A small motor drives a toothed belt inside a prosthetic hand. This part holds the motor to the chassis and lets the belt be tensioned. The datum is the motor axis at the motor's front face.

- Motor: 16 mm across, with a centring boss 6 mm across and 1 mm high. Two M1.6 threads, 3.2 mm deep, lie 5 mm from the axis on a line square to the belt.
- Chassis: its outer face is 2.8 mm in front of the datum, and a recess can be cut that deep. Two M2 threads lie on the same line, 10.8 mm from the axis.
- The motor must move 0.4 mm each way along the belt and then clamp.
- A pulley 11.6 mm across runs 0.45 mm in front of the chassis face. The clamping screws must stay in reach with it fitted.
- Room: 30 mm across the belt, 18 mm along it.
- Belt pull is about 4 N. 300 a year.

The pulley leaves only 0.45 mm in front of the chassis, so the plate is 2.8 mm thick and lies flush in its recess. The motor screws are under the pulley. Their heads are sunk in counterbores 1.6 mm deep, which leaves a 1.2 mm floor. An M1.6 × 4 screw then enters the motor by 2.8 mm and does not bottom.

The clamping screws sit in two ears, 10.8 mm out, where the pulley does not cover them. Their holes are slots, 2.2 mm wide and 0.8 mm longer than wide, for the 0.4 mm of travel each way. The bore is 6.03 mm and centres the motor on its boss, so the small screws only clamp.

The outline wraps the 16 mm motor and both ears in one convex curve, which a cutter follows in one pass. With 4 N of pull, strength decides little. The plate is milled from 7075 aluminium for low mass and firm screw seats.

The part in CadQuery (millimetres):

```python
"""Motor plate. It lies flush in the belt side chassis, and its slots let the motor slide to tension the belt."""

import math
import cadquery as cq

RUN = 0.03
EDGE = 0.3  # lead-in chamfer
CLEAR = {1.6: 1.8, 2: 2.2, 2.5: 2.7, 3: 3.2}
BELT_FACE = 17.6
WALL_Y = (-4.2, 14.8)
MOTOR = (16, 36)
MOTOR_PILOT = 6
MOTOR_SCREW_R = 5
MOTOR_EAR, BELT_TAKE_UP = (10.8, 2.8), 0.4  # the motor plate's ears: reach, radius; how far it slides each way along the belt


def motor_plate_outline():
    """Drawn with x along the belt."""
    reach, ear, r = MOTOR_EAR[0], MOTOR_EAR[1], MOTOR[0] / 2
    ny = (r - ear) / reach
    nx = math.sqrt(1 - ny**2)
    x, y = r * nx, r * ny
    ear_x, ear_y = ear * nx, reach + ear * ny
    return (
        cq.Workplane("XY")
        .moveTo(x, y)
        .lineTo(ear_x, ear_y)
        .threePointArc((0, reach + ear), (-ear_x, ear_y))
        .lineTo(-x, y)
        .threePointArc((-r, 0), (-x, -y))
        .lineTo(-ear_x, -ear_y)
        .threePointArc((0, -reach - ear), (ear_x, -ear_y))
        .lineTo(x, -y)
        .threePointArc((r, 0), (x, y))
        .close()
    )


top = BELT_FACE - WALL_Y[1]
plate = (
    motor_plate_outline()
    .extrude(top)
    .faces(">Z")
    .workplane(origin=(0, 0, top))
    .pushPoints([(0, k * MOTOR_EAR[0]) for k in (-1, 1)])
    .slot2D(2 * BELT_TAKE_UP + CLEAR[2], CLEAR[2])
    .cutThruAll()
)
plate = (
    plate.faces(">Z")
    .workplane(origin=(0, 0, top))
    .hole(MOTOR_PILOT + RUN)
    .faces("<Z")
    .edges(cq.selectors.BoxSelector((-4, -4, -1), (4, 4, 1), boundingbox=True))
    .chamfer(EDGE)
)
plate = (
    plate.faces(">Z")
    .workplane(origin=(0, 0, top))
    .pushPoints([(0, k * MOTOR_SCREW_R) for k in (-1, 1)])
    .cboreHole(CLEAR[1.6], 3.2, 1.6)
)

result = plate
```
